Two angular contact bearings on a ball screw are held in an aluminium block by this ring, which also carries the grease seal. Measure backward from the rear face of the bearings' outer rings.

- Block: thread M45 × 1.5 from 2 to 10 mm.
- Outer ring: 42 mm outside, 34.5 mm inside at this face. The inner ring turns, 26 mm across at this face.
- A 22 mm sleeve turns through the middle.
- Seal: 22 × 32 × 7 mm, pressed in from behind.
- A 28 mm washer turns at 11 mm; nothing may touch it.
- Thrust on this ring: 8 kN backward.
- It must be tightened from behind, with the sleeve not yet fitted.
- 300 a year.

Only 11 mm is free behind the bearings, so ring and seal holder are one piece, 10 mm long. That leaves 1 mm to the turning washer.

I turn thread and seal seat in one chucking, so the lip runs true. Free-cutting steel turns cleanly and doesn't pair aluminium with aluminium in the thread. About 6 mm of full thread engages: 8,000 / (π × 44 × 6 × 0.5) = 19 MPa of shear in the block, which is low.

A plain nose, 2 mm long and 41.5 mm across, presses on the outer ring only. Inside it is a recess 35 mm across and 1 mm deep. The seal's seat is 32 mm and 7.5 mm deep, with a 28 mm bore beyond as its stop.

There is no room for a hexagon, so four 3 mm holes on a 37.5 mm circle, 5 mm deep, take a pin spanner. Removable thread locker keeps the ring from working loose.

The model, in FreeCAD:

```python
"""Bearing retainer. z = 0 is the rear face of the bearings' outer rings, and backward is -z."""

import math
import FreeCAD as App
import Part
from FreeCAD import Vector

EDGE = 0.5
BEARING_D = 42
BEARING_SHOULDER = 35
RETAINER_THREAD, RETAINER_L, RETAINER_NOSE, SPANNER_PCD, SPANNER_D, SPANNER_DEEP = 45, 10, 2, 37.5, 3, 5
SEAL_D = 32
SEAL_W = 7
RETAINER_OUTSIDE = [(RETAINER_THREAD, -RETAINER_L, 1), (RETAINER_THREAD, -RETAINER_NOSE, 1), (BEARING_D - 0.5, -RETAINER_NOSE), (BEARING_D - 0.5, 0, 0.3)]
RETAINER_INSIDE = [(SEAL_D, -RETAINER_L, EDGE), (SEAL_D, -RETAINER_L + SEAL_W + 0.5), (SEAL_D - 4, -RETAINER_L + SEAL_W + 0.5), (SEAL_D - 4, -1), (BEARING_SHOULDER, -1), (BEARING_SHOULDER, 0)]


def chamfered(corners):
    """A closed half section as points in the XZ plane, with its chamfers cut."""
    plain = [Vector(c[0] / 2, 0, c[1]) for c in corners]
    points = []
    for k, corner in enumerate(corners):
        sides = (plain[k - 1], plain[(k + 1) % len(plain)])
        points += [plain[k] + (side - plain[k]).normalize() * corner[2] for side in sides] if len(corner) > 2 else [plain[k]]
    return points


def half_section(outside, inside):
    """The face that is revolved about z."""
    points = chamfered(outside + inside[::-1])
    return Part.Face(Part.makePolygon(points + points[:1]))


def on_circle(d, angles):
    return [(d / 2 * math.cos(math.radians(a)), d / 2 * math.sin(math.radians(a))) for a in angles]


SPANNER_HOLES = on_circle(SPANNER_PCD, (0, 90, 180, 270))

retainer = half_section(RETAINER_OUTSIDE, RETAINER_INSIDE).revolve(Vector(0, 0, 0), Vector(0, 0, 1), 360)
for x, y in SPANNER_HOLES:
    retainer = retainer.cut(Part.makeCylinder(SPANNER_D / 2, SPANNER_DEEP, Vector(x, y, -RETAINER_L)))

result = retainer
Part.show(result)
```
